- Keeps a motor's copper coils off the steel of one winding slot. Supply 48 V; the winding may reach 130 °C.
- Datum: motor axis; lengths from the stack's end faces. The stack is 54 long.
- The slot lies between two stems 5 wide, 45 degrees apart. Its back follows an octagon 24.9 from the axis to the flats, its inner side one at 19.2. Corner radius 0.6.
- Wire enters through a 2.3 mouth in the inner side, which must stay open.
- The first layer of wire starts 2.75 from a stem's centreline.
- An insulator on each end face has a recess 0.7 deep over the slot's edge. Its tongue enters the slot's back corner by 3, beyond 22.9 from the axis and 6.1 from each stem's centreline.
- 800,000 a year, inserted by machine.

Between stem and wire there is 0.25 mm, so the liner has to be a film. I take polyester, 0.2 thick, which suits class B. With 0.02 of play to the steel its inner face lies 2.72 from the stem's centreline, just short of the wire.

It is cut flat on a die and folded hot to the slot's shape. It covers both stems, the back and the inner side, and stops 0.2 short of the mouth's edge on each side, so the needle doesn't catch it.

The film is 55.1 long and stands 0.55 out of the stack at each end. There it lies inside the insulator's recess with 0.15 to spare, so film and insulator overlap. The back corner is notched to 3.3 inside each end face, with 0.2 beside the tongue, so that the tongue locates on steel and not on film.

CAD program (OpenSCAD, mm):

```openscad
// Slot liner. Film, folded to the slot and notched for the insulators' tongues.

$fn = 96;

FRAME = 56.4;
LEAD_IN = 0.3;
SHEET_T = 0.5;
STATOR_SHEETS = 108;
POLES = 8;
STEM_W = 5;
SLOT_BACK = 24.9;
SHOE_BACK = 19.2;
SLOT_R = 0.6;
SLOT_MOUTH = 2.3;
// polyester film; its ends stand out of the stack, into the insulators
LINER_T = 0.2;
LINER_PLAY = 0.02;
LINER_OUT = 0.55;
RING_OUT = 25.7;
// blocks in the slots' back corners; their tongues locate an insulator in the stack
BLOCK_X = 6.1;
BLOCK_Y = 22.9;
TONGUE_L = 3;
STACK_L = STATOR_SHEETS * SHEET_T;
POLE_ANGLE = 360 / POLES;
LINED = LINER_PLAY + LINER_T;

// The sketches have the slot's middle on +x, and a stem to each side of it.

module octagon(half_width) {
    circle(r = half_width / cos(POLE_ANGLE / 2), $fn = POLES);
}

module stems(width) {
    for (side = [-1, 1])
        rotate(side * POLE_ANGLE / 2)
            square([FRAME, width], center = true);
}

// The slot between yoke, stems and shoes, drawn in by inset.
module winding_slot(inset) {
    half = POLE_ANGLE / 2;
    back = SLOT_BACK - inset;
    front = SHOE_BACK + inset;
    stem = STEM_W / 2 + inset;
    corner = SLOT_R - inset;

    front_y = front * tan(half) - stem / cos(half);
    back_x = back * cos(half) + stem * sin(half);
    back_y = back * sin(half) - stem * cos(half);

    offset(r = corner)
        offset(delta = -corner)
            polygon([
                [front, -front_y],
                [back_x, -back_y],
                [back / cos(half), 0],
                [back_x, back_y],
                [front, front_y]
            ]);
}

module slot_mouth(width) {
    translate([SHOE_BACK, 0])
        square([5, width], center = true);
}

// In the back corner of the slot, beside the coils and beyond the needle's tip.
module corner_block(back, grow = 0) {
    difference() {
        octagon(back);
        octagon(BLOCK_Y - grow);
        stems(2 * (BLOCK_X - grow));
    }
}

module liner() {
    difference() {
        translate([0, 0, -LINER_OUT])
            linear_extrude(height = STACK_L + 2 * LINER_OUT)
                difference() {
                    winding_slot(LINER_PLAY);
                    winding_slot(LINED);
                    slot_mouth(SLOT_MOUTH + 2 * LINER_T);
                }
        for (z = [0, STACK_L])
            translate([0, 0, z])
                linear_extrude(height = 2 * (TONGUE_L + LEAD_IN), center = true)
                    corner_block(RING_OUT, LINER_T);
    }
}

rotate([0, 0, 90 + POLE_ANGLE / 2])
    liner();
```
